This part links a meter jaw, a cable stud and a sliding bypass blade at 320 A continuous; aim for 3.5 A/mm² or less. It serves the upper right and, turned 180 degrees, the lower left: 30,000 a year.

Datum: meter centre on the insulating block's face; x right, y up, z forward (mm).

- Jaw: a channel standing on end, 30 wide over y 21.5 to 51.5. Its 2.5 web starts at x 32.8; at its lower end the wings stop at x 38.
- M10 stud at (51, 85.5), with an 11 mm ribbed neck, under a 38 wide bar in the upper position and a 51 wide cable lug in the lower.
- M5 screws from behind at (45.5, 36.5), (51, 65), in recesses 9.6 across and 1.5 deep.
- Blade: slides along y, outer face at x 58.5, z 8.3 to 31.3, pressing outward with up to 300 N. Above, its end arrives from y 12 and stops at 38.8. Below, its other end moves between 42 and 69.
- A crank sweeps x 44.6 to 51.6 up to y 19.4.
- The blade's slide runs over the foot at x 52 to 54.5, from z 4.2 up. Its keel reaches down past the foot there, up to y 25.9.

Three current paths meet here, so one piece of copper saves two joints. I stamp it from 4 mm copper ETP. On the meter's path the narrowest neck, between jaw and stud, is about 24 x 4 = 96 mm², and 320 / 96 = 3.3 A/mm².

The bypass path sets the shape of the jaw's mortise. A plain rectangle would leave about 14 x 4 = 56 mm² between itself and the foot's edge, so up to 320 / 56 = 5.7 A/mm². I make it a slot 2.7 wide that follows the jaw's channel, so that the foot's copper also fills the channel up to the web. With the jaw brazed in, the section beside the contact runs on through the jaw, from x 27 to 52: 25 x 4 = 100 mm², 3.2 A/mm². The braze comes no nearer to the fold than with a rectangle. The slot is narrower than the copper is thick, so the stripper guides its punch.

The contact's fold is 23 mm wide, from y 27 to 50: 23 x 4 = 92 mm², 3.5 A/mm². With 22 mm it would be 3.6. The extra millimetre is at the outer end, because the slide's keel passes the inner one at y 25.9.

The jaw stands in the slot with a 0.1 mm gap on each side, which locates it and gives the braze a wall to lap. The braze must fill both gaps along the whole slot, because bypass current crosses them. The pair is tinned after brazing. The copper is half-hard, and cooled clamps hold the stud pad and the contact during brazing, so that they stay hard. The blade's 300 N acts about 23 mm above the middle of the fold and bends it with 300 x 23 / (23 x 4² / 6) = 113 MPa; soft copper yields near 60 MPa, half-hard near 200. Around the stud the foot is 38 mm wide, as wide as the bar on it, and the 10.9 mm hole grips the stud's ribs.

For the screws from behind, collars reach 1.2 mm into the block's recesses and lengthen the threads to 5.2 mm.

The bypass contact is a tab folded upright, 23 mm long, with its face at x 58.5. Both its ends flare away from the blade. In the upper position the blade arrives over the inner end; in the lower one its tail returns over the outer end. Without flares it would catch on an edge. The foot's edge stops at y 20, just clear of the crank.

The model, in CadQuery:

```python
"""Terminal. Foot of a jaw, with the stud pad and the fixed bypass contact."""

import math

import cadquery as cq

BLOCK_H = 31
JAW, METER_BLADE = 36.5, 2.4  # ANSI C12.10 blades, 19 x 2.4, 73 apart
WEB_X = JAW - METER_BLADE / 2
JAW_T = 2.5
JAW_R = 2
JAW_W = 30
TENON_X, BRAZE_GAP = 38, 0.1  # web and corners go down into the terminal
TERMINAL_T, TERMINAL_STUD = 4, (51, 85.5)
TERMINAL_SCREWS = [(45.5, JAW), (51, 65)]
TERMINAL_COLLAR = 1.2
CRANK_ROOM = 20
SLIDE_X = 52
SLIDE_T = 2.5
BLADE_X = SLIDE_X + SLIDE_T
BLADE_T = 4
CONTACT_X, CONTACT_Y, CONTACT_W, CONTACT_TOP = BLADE_X + BLADE_T, 38.5, 23, 61
STUD_NECK = (11, 3.5)
STUD_SEAT = STUD_NECK[0] - 0.1  # the neck's ribs bite in, so the stud neither turns nor backs out; drawn at their mean diameter


def strip(points, thickness, radius=None):
    """Section of bent sheet along a centre line, with this inside radius."""
    line, radius = [cq.Vector(*p) for p in points], radius or thickness
    normals = [cq.Vector(a.y - b.y, b.x - a.x).normalized() for a, b in zip(line, line[1:])]
    mitres = [(a + b) * (thickness / 2 / (1 + a.dot(b))) for a, b in zip(normals[:1] + normals, normals + normals[-1:])]
    left, right = ([(p + m * side).toTuple() for p, m in zip(line, mitres)] for side in (1, -1))
    section = cq.Sketch().polygon([*right, *reversed(left), right[0]])
    for i in range(1, len(line) - 1):
        inner, outer = (left, right) if normals[i - 1].cross(normals[i]).z > 0 else (right, left)
        section = section.reset().vertices(cq.selectors.NearestToPointSelector(inner[i])).fillet(radius)
        section = section.reset().vertices(cq.selectors.NearestToPointSelector(outer[i])).fillet(radius + thickness)
    return section.reset()


t, x = TERMINAL_T, CONTACT_X + TERMINAL_T / 2
y0, y1 = CONTACT_Y - CONTACT_W / 2, CONTACT_Y + CONTACT_W / 2
flare_x, flare_y = 5.2 * math.cos(math.radians(70)), 5.2 * math.sin(math.radians(70))
foot = [(27, 18), (38.5, 18), (41.5, CRANK_ROOM), (50, CRANK_ROOM), (52.5, 53.5), (70, 63), (70, 103), (32, 103), (32, 65), (27, 58)]
mouth = [(x + flare_x, y0 - 1.2 - flare_y), (x, y0 - 1.2), (x, y1 + 1.2), (x + flare_x, y1 + 1.2 + flare_y)]

contact = (
    cq.Workplane("XZ", origin=(0, y0, 0))
    .placeSketch(strip([(45, t / 2), (x, t / 2), (x, CONTACT_TOP - BLOCK_H)], t))
    .extrude(-(y1 - y0))
)
lips = (
    cq.Workplane("XY", origin=(0, 0, 3 * t))
    .placeSketch(strip(mouth, t))
    .extrude(CONTACT_TOP - BLOCK_H - 3 * t)
)

# a slot along the fixed jaw's channel: its walls locate the jaw and lap it for the braze, and the copper inside carries bypass current
web_x, wing_y, end_x = WEB_X - JAW_T / 2, (JAW_W - JAW_T) / 2, TENON_X + BRAZE_GAP
channel = [(end_x, JAW - wing_y), (web_x, JAW - wing_y), (web_x, JAW + wing_y), (end_x, JAW + wing_y)]
mortise = (
    cq.Workplane("XY")
    .placeSketch(strip(channel, JAW_T + 2 * BRAZE_GAP, JAW_R - BRAZE_GAP))
    .extrude(t)
)

terminal = (
    cq.Workplane("XY")
    .polyline(foot)
    .close()
    .extrude(t)
    .edges("|Z")
    .fillet(3)
    .union(contact)
    .union(lips)
    .cut(mortise)
)
collars = cq.Workplane("XY").pushPoints(TERMINAL_SCREWS).circle((5 + t) / 2).extrude(-TERMINAL_COLLAR)
terminal = (
    terminal.union(collars)
    .copyWorkplane(cq.Workplane("XY", origin=(0, 0, t)))
    .pushPoints([TERMINAL_STUD])
    .hole(STUD_SEAT)
    .pushPoints(TERMINAL_SCREWS)
    .hole(5)
)

result = terminal
```
